The back of a robot finger's first bone carries cords and a small trim screw that need a cover, easy to take off for adjustment. Origin: knuckle axis (x); z to the next joint at 38 mm, y to the back.

- The bone is 14.4 mm wide, and its back lies at y = 4.8. It has M1.6 threads on the middle line at z = 15 and 23.5; the screws are 4 mm long, with heads of 3.2 mm.
- Hinge pins, 3 mm thick and 15 mm long, cross it at z = 0 and 38. The pulleys on them reach y = 6.9.
- The trim screw stands on the bone's back at x = -2.5, z = 28.7. Its head is 3.2 mm wide and reaches y = 7.3.
- The next bone's cover begins just past z = 38, and bends away toward the palm by 90 degrees.
- A grip pad covers the palm side, below y = -4.
- The neighbouring fingers allow 19 mm of width.
- 40,000 a year; it gets knocks.

A thin, rounded shell in this number is injection-moulded, in PC-ABS for the knocks. It is 17.2 mm wide with a 1.1 mm wall, so 15 mm remain inside for the 14.4 mm bone. The top lies at y = 8.4, with 5 mm rounded edges. Its inside, at y = 7.3, clears the pulleys by 0.4 mm but alone would leave no gap over the trim screw's head, which could then hold the cover off its bosses. So the inside has a recess over that head, 4 mm across and 0.3 mm deep. It clears the head by 0.3 mm and leaves 0.8 mm of wall, and 0.7 mm at its outer edge, where the top begins to round off.

Its sides reach down to y = -3.9 along the middle of the bone and hide the metal. Over each pin the rim rises to y = 2, which clears the pin by 0.5 mm, so the cover lifts straight off. It starts 3.4 mm before the knuckle axis at the top and 3.1 mm at the rim, to close the gap there, and ends just short of the next axis, so that the next cover can swing away.

Two bosses stand on the bone's back. The screws sit in counterbores over a 1 mm floor, which leaves 3 mm of thread in the metal. Everything draws one way, and the cover needs no slides.

The model, in CadQuery:

```python
"""Proximal cover."""

import math
import cadquery as cq

DRAFT = 1.2
FORK_R = 4
WEB = (3.4, 4.8)
PROXIMAL = 38
PROXIMAL_SCREWS = ((0, 15), (0, 23.5))
COVER_WALL = 1.1
COVER_FLOOR = 1
SEAM = 0.15
HALF, TOP, EDGE = 8.6, 8.4, 5  # half width at the foot, height and rounding of the cover
TRIM_SCREW, TRIM_RECESS = (-2.5, 28.7), (4, 0.3)  # x, z of the trim screw; width and depth of the recess over its head


def lean(depth, angle=DRAFT):
    return depth * math.tan(math.radians(angle))


def cover_body(inset=0):
    """A cover as a solid that runs on past its open ends."""
    foot, top = HALF - inset, TOP - inset
    narrow = foot - lean(top + FORK_R)
    return (
        cq.Workplane("XY", origin=(0, 0, -6))
        .polyline([(-foot, -FORK_R), (foot, -FORK_R), (narrow, top), (-narrow, top)])
        .close()
        .extrude(PROXIMAL + 12)
        .edges("|Z")
        .edges(">Y")
        .fillet(EDGE - inset)
    )


def cover_keep():
    """All that lies above a cover's rim. The rim rises over each pin, and leans out to the ends."""
    length, skirt, root = PROXIMAL, 0.1 - FORK_R, -3.5
    rim = [
        (16, root - 0.2), (2, root + 0.4), (2, 3.5), (skirt, 7),
        (skirt, length - 7), (2, length - 3.5), (2, length - SEAM - 0.4), (16, length - SEAM + 0.2),
    ]
    return cq.Workplane("YZ").polyline(rim).close().extrude(30, both=True)


def rounds(start, end, radius, taper=DRAFT):
    """A round at each screw, drawn down from y = start to y = end; it narrows by the taper."""
    return (
        cq.Workplane("XZ", origin=(0, start, 0))
        .pushPoints(PROXIMAL_SCREWS)
        .circle(radius)
        .extrude(start - end, taper=taper)
    )


seat = WEB[1]  # the height at which the cover's bosses stand on its link

# bosses
room = cover_body(COVER_WALL).cut(rounds(TOP, seat, 2.7))

# a recess in the roof, so that the trim screw's head doesn't hold the cover off its bosses
roof, (wide, deep) = TOP - COVER_WALL, TRIM_RECESS
recess = (
    cq.Workplane("ZX", origin=(0, roof - deep, 0))
    .center(TRIM_SCREW[1], TRIM_SCREW[0])
    .circle(wide / 2)
    .extrude(2 * deep, taper=DRAFT)
)
room = room.union(recess)

result = (
    cover_body()
    .cut(room)
    .intersect(cover_keep())
    .cut(rounds(TOP + 0.5, seat + COVER_FLOOR, 1.65 + lean(TOP - seat)))
    .cut(rounds(TOP, WEB[1] - 1, 0.9, taper=0))
)
```
